We need the soft sealing part of a vacuum gripper for sheet and board. Heights are from the plane of the free lip.

It sits on an aluminium plate with a 15 mm central air hole. The plate's foot is 64 mm across. Its underside is domed, 7.3 mm up at the hole and 4.1 mm at the edge. Its top is flat at 6.7 mm out to 57.9 mm across, then slopes down at 34°. Six 2.5 mm holes pierce it on a 53.5 mm circle. Above it stands a 49 mm neck; a clamp ring begins at 7.7 mm.

Hold 82 N at -20 kPa and 330 N at -90 kPa, plus 169 N sideways at -90 kPa. Work is flat or domed to a 150 mm radius, may settle 3 mm, and has a 90 mm clear patch. Expect a million picks, some oil, 10 to 50 °C. Quantity: 5,000 a year.

The weakest vacuum decides the size: 82 N / 0.02 MPa = 4,100 mm², a 72.3 mm circle. The lip touches from 74.8 mm outward, which gives 88 N before losses, so the margin is small.

Polyurethane of 60 Shore A stands up to dragging over sheet. It is injection moulded over the plate: 1.2 mm under the foot, 0.8 mm above it, through the six holes, and up to the neck. The shoulder ends at 7.5 mm, just clear of the ring.

The skirt, about 1.8 mm thick, seals and springs back. The roof has the work's 150 mm radius. There are four rings of cleats. The outer tips stand 2 mm up and stop flat work; the inner ones, at 3.1, 3.9 and 4.6 mm, clear the rated dome by about 0.25 mm when the lip lands. Gaps of 3 mm let the air through, and 5° of draft frees the cleats from the mould.

CAD program (CadQuery, mm):

```python
"""Cup."""

from math import cos, hypot, pi, radians, sin, sqrt, tan
import cadquery as cq

LIP_D = 77
RIM_H = 1.5
RIM_LOW_D, RIM_LOW_Z = 76.3, 0.4  # lower edge of the upright rim
FOOT_D = 75.4  # where the lip touches the work
LIP_LAND = 0.3
SHOULDER_D = 59
SHOULDER_Z = 7.5  # just clear of the ring
SHOULDER_BLEND = 2
WORK_R = 150  # the most domed work that the cup is rated for; the roof has the same radius
ROOF_D, ROOF_Z = 68, 2.4  # where the roof meets the skirt; the hollow holds 18 cm3 with throat and port
ROOF_BLEND = 3
THROAT_D = 15
STROKE = 2  # flat work lands on the outer cleats after this travel; they give 0.3 more at full vacuum
CLEAT_RINGS = ((12, 6, 4.6), (19, 12, 3.9), (25, 12, 3.1), (31, 12, STROKE))
CLEAT_W, CLEAT_H = 2.6, 1.8  # taken at the root, inside the roof
CLEAT_GAP = 3  # radial air channels
CLEAT_DRAFT = 5
CLEAT_CORNER = 1
CUP_H = 13
CHANNEL_D = 55  # the ring's channel, which takes a collar of this nominal size
TAKE_UP = 0.4  # radial room behind the ring's flanks, so that only they bear
COLLAR_D = CHANNEL_D - 2 * TAKE_UP
NECK_D = 49  # groove under the rim, for the ring's lower lip
NECK_TOP_Z = 10.2
HOOK_ANGLE = 30  # cone under the rim, too steep for the ring to lock on it
BACKING_D = 64  # the plate's foot
BACKING_EDGE, BACKING_BLEND = 0.4, 1
COVER, SKIN = 1.2, 0.8  # polyurethane under the foot and over it
PILOT_D = 24  # the O-ring seals in this bore
PILOT_DEPTH = 4.4
PILOT_LEAD, PILOT_LEAD_ANGLE = 0.9, 25  # lead-in for the O-ring
KEY_COUNT = 6  # holes in the foot that the polyurethane keys through
KEY_CIRCLE = 53.5
KEY_D = 2.5
LEAD_IN = 0.4


def slope(angle):
    return tan(radians(angle))


def hook_z(d):
    """Height of the cone that the plate's rim and the ring share, at diameter d."""
    return NECK_TOP_Z + (d - NECK_D) / 2 * slope(HOOK_ANGLE)


def roof_z(d, above=0):
    """Height of the domed roof at diameter d, or of the dome that lies so far above it."""
    return ROOF_CENTRE_Z + sqrt((WORK_R + above) ** 2 - (d / 2) ** 2)


ROOF_CENTRE_Z = ROOF_Z - sqrt(WORK_R ** 2 - (ROOF_D / 2) ** 2)
SKIRT_SLOPE = 2 * (SHOULDER_Z - RIM_H) / (LIP_D - SHOULDER_D)
BACKING_Z = SHOULDER_Z - SKIN
BACKING_TOP_D = SHOULDER_D - 2 * SKIN * (hypot(1, SKIRT_SLOPE) - 1) / SKIRT_SLOPE
BACKING_EDGE_Z = BACKING_Z - (BACKING_D - BACKING_TOP_D) / 2 * SKIRT_SLOPE
PILOT_MOUTH_D = PILOT_D + 2 * PILOT_LEAD * slope(PILOT_LEAD_ANGLE)


def corners(body, *points):
    """The round edges of a turned body at these points (radius, height) of its section."""
    return body.newObject([
        e for e in body.edges().vals()
        if e.geomType() == "CIRCLE" and any(hypot(e.radius() - r, e.Center().z - z) < 1e-3 for r, z in points)])


def make_plate():
    throat, nose = (THROAT_D / 2, roof_z(THROAT_D, COVER)), (BACKING_D / 2, roof_z(BACKING_D, COVER))
    middle_d = (THROAT_D + BACKING_D) / 2
    # Dished foot, neck, coned rim and pilot
    plate = (
        cq.Workplane("XZ")
        .moveTo(*throat)
        .threePointArc((middle_d / 2, roof_z(middle_d, COVER)), nose)
        .lineTo(BACKING_D / 2, BACKING_EDGE_Z)
        .lineTo(BACKING_TOP_D / 2, BACKING_Z)
        .lineTo(NECK_D / 2, BACKING_Z)
        .lineTo(NECK_D / 2, NECK_TOP_Z)
        .lineTo(COLLAR_D / 2, hook_z(COLLAR_D))
        .lineTo(COLLAR_D / 2, CUP_H)
        .lineTo(PILOT_MOUTH_D / 2, CUP_H)
        .lineTo(PILOT_D / 2, CUP_H - PILOT_LEAD)
        .lineTo(PILOT_D / 2, CUP_H - PILOT_DEPTH)
        .lineTo(THROAT_D / 2, CUP_H - PILOT_DEPTH)
        .close()
        .revolve(360, (0, 0, 0), (0, 1, 0))
    )
    plate = corners(plate, nose, (BACKING_D / 2, BACKING_EDGE_Z)).fillet(BACKING_EDGE)
    plate = corners(plate, (BACKING_TOP_D / 2, BACKING_Z)).fillet(BACKING_BLEND)
    plate = corners(plate, (COLLAR_D / 2, CUP_H)).chamfer(LEAD_IN)
    # Key holes through the foot
    keys = (
        cq.Workplane("XY")
        .polarArray(KEY_CIRCLE / 2, 0, 360, KEY_COUNT)
        .circle(KEY_D / 2)
        .extrude(BACKING_Z)
    )
    return plate.cut(keys)


def cleat_outline(radius, count, z, inset=0):
    """Outline at height z of the cleat that follows the air channel on +x, drawn in by inset."""
    inner, outer = radius - CLEAT_W / 2 + inset, radius + CLEAT_W / 2 - inset
    side, corner = CLEAT_GAP / 2 + inset, CLEAT_CORNER - inset
    pitch = 2 * pi / count

    def across(point):
        """The same point at the cleat's other end."""
        x, y = point
        return x * cos(pitch) + y * sin(pitch), x * sin(pitch) - y * cos(pitch)

    # Centres of the corner rounds, then the points where the rounds end
    centre_y = side + corner
    inner_x = sqrt((inner + corner) ** 2 - centre_y ** 2)
    outer_x = sqrt((outer - corner) ** 2 - centre_y ** 2)
    inner_side, outer_side = (inner_x, side), (outer_x, side)
    k = inner / (inner + corner)
    inner_end = (inner_x * k, centre_y * k)
    k = outer / (outer - corner)
    outer_end = (outer_x * k, centre_y * k)
    return (
        cq.Workplane("XY", origin=(0, 0, z))
        .moveTo(*inner_side)
        .lineTo(*outer_side)
        .tangentArcPoint(outer_end, relative=False)
        .tangentArcPoint(across(outer_end), relative=False)
        .tangentArcPoint(across(outer_side), relative=False)
        .lineTo(*across(inner_side))
        .tangentArcPoint(across(inner_end), relative=False)
        .tangentArcPoint(inner_end, relative=False)
        .tangentArcPoint(inner_side, relative=False)
        .close()
        .val()
    )


throat, knee = (THROAT_D / 2, roof_z(THROAT_D)), (ROOF_D / 2, ROOF_Z)
middle_d = (THROAT_D + ROOF_D) / 2
# Domed roof, skirt, and the shoulder that ends against the plate's neck
cup = (
    cq.Workplane("XZ")
    .moveTo(*throat)
    .threePointArc((middle_d / 2, roof_z(middle_d)), knee)
    .lineTo(FOOT_D / 2 - LIP_LAND, 0)
    .lineTo(FOOT_D / 2, 0)
    .lineTo(RIM_LOW_D / 2, RIM_LOW_Z)
    .lineTo(LIP_D / 2, RIM_H)
    .lineTo(SHOULDER_D / 2, SHOULDER_Z)
    .lineTo(THROAT_D / 2, SHOULDER_Z)
    .close()
    .revolve(360, (0, 0, 0), (0, 1, 0))
)
cup = corners(cup, knee).fillet(ROOF_BLEND)
cup = corners(cup, (SHOULDER_D / 2, SHOULDER_Z)).fillet(SHOULDER_BLEND)

# Rings of cleats, parted by radial air channels
for radius, count, tip in CLEAT_RINGS:
    cleat = cq.Solid.makeLoft(
        [
            cleat_outline(radius, count, tip, CLEAT_H * slope(CLEAT_DRAFT)),
            cleat_outline(radius, count, tip + CLEAT_H),
        ],
        True,
    )
    ring = cq.Workplane("XY").newObject(
        [cleat.rotate(cq.Vector(0, 0, 0), cq.Vector(0, 0, 1), i * 360 / count) for i in range(count)])
    cup = cup.union(ring)

# The plate's room; its key holes fill with polyurethane
result = cup.cut(make_plate())
```
